Two of a router's screw drives need a larger servo than their bearing housing was laid out for. This part joins the two.

From the housing's end face:
- Housing: centring bore 70 mm, 4 mm deep; four M6 threads on a 90 mm circle at 45 degrees.
- Servo: flange 130 mm square, centring collar 110 mm across and 3 mm high; four 9 mm holes on a 145 mm circle at 45 degrees.
- The servo's keyed 22 mm shaft is 55 mm long and must end 35 mm inside the housing.
- Peak torque 29 Nm; servo up to 9.2 kg.
- Shaft and housing must stay in line, because a jaw coupling joins them.
- Yearly need: 40.

The shaft lengths set the thickness: 55 - 35 = 20 mm. A 130 mm square plate matches the servo's flange.

Alignment comes from two round fits. A 69.97 mm spigot, 3 mm long, enters the housing's 4 mm deep bore without touching bottom. A 110 mm recess, 4 mm deep, takes the servo's 3 mm collar. A 50 mm bore lets the keyed shaft through.

The two screw circles don't overlap. The M6 screws are fitted first, and their heads sink below the recess's floor, so the servo seats flat over them. Four M8 threads near the corners then hold the servo. At 29 Nm the M6 circle has to pass 29 / 0.045 = 640 N by friction, which is little for four screws.

It is milled from a steel block in two set-ups, since the fits lie on opposite faces, and blackened so that no coating builds up on them.

CAD program (CadQuery, mm):

```python
"""Servo adapter. Takes the larger servo of the X or the Z drive."""

from math import cos, radians, sin
import cadquery as cq

FLANGE = 20
CLEAR = {3: 3.4, 4: 4.5, 5: 5.5, 6: 6.6, 8: 9, 10: 11, 12: 13.5}
SINK, SINK_DEPTH = {6: 11, 8: 15, 10: 18}, {6: 7, 8: 9, 10: 11}  # counterbores


def row(first, pitch, count):
    return [first + pitch * i for i in range(count)]


def ring(d, count, start=0):
    return [(d / 2 * cos(radians(a)), d / 2 * sin(radians(a))) for a in row(start, 360 / count, count)]


CAVITY_D = 50
SERVO_PILOT = 70
SERVO_BOLTS = ring(90, 4, 45)
PILOT_DEPTH = 4
Z_SERVO_SIZE = 130
Z_SERVO_PILOT = 110
Z_SERVO_BOLTS = ring(145, 4, 45)
SERVO_SPIGOT = 3

result = (
    cq.Workplane("XY")
    .box(Z_SERVO_SIZE, Z_SERVO_SIZE, FLANGE, centered=(True, True, False))
    .faces("<Z").workplane()
    .circle((SERVO_PILOT - 0.03) / 2).extrude(SERVO_SPIGOT)
    .faces(">Z").workplane()
    .hole(Z_SERVO_PILOT, PILOT_DEPTH)
    .faces(">Z").edges("%CIRCLE").chamfer(0.5)
    .faces(">Z").workplane()
    .hole(CAVITY_D)
    .faces(">Z").workplane(offset=-PILOT_DEPTH)
    .pushPoints(SERVO_BOLTS)
    .cboreHole(CLEAR[6], SINK[6], SINK_DEPTH[6])
    .faces(">Z").workplane()
    .pushPoints(Z_SERVO_BOLTS)
    .hole(8)
)
```
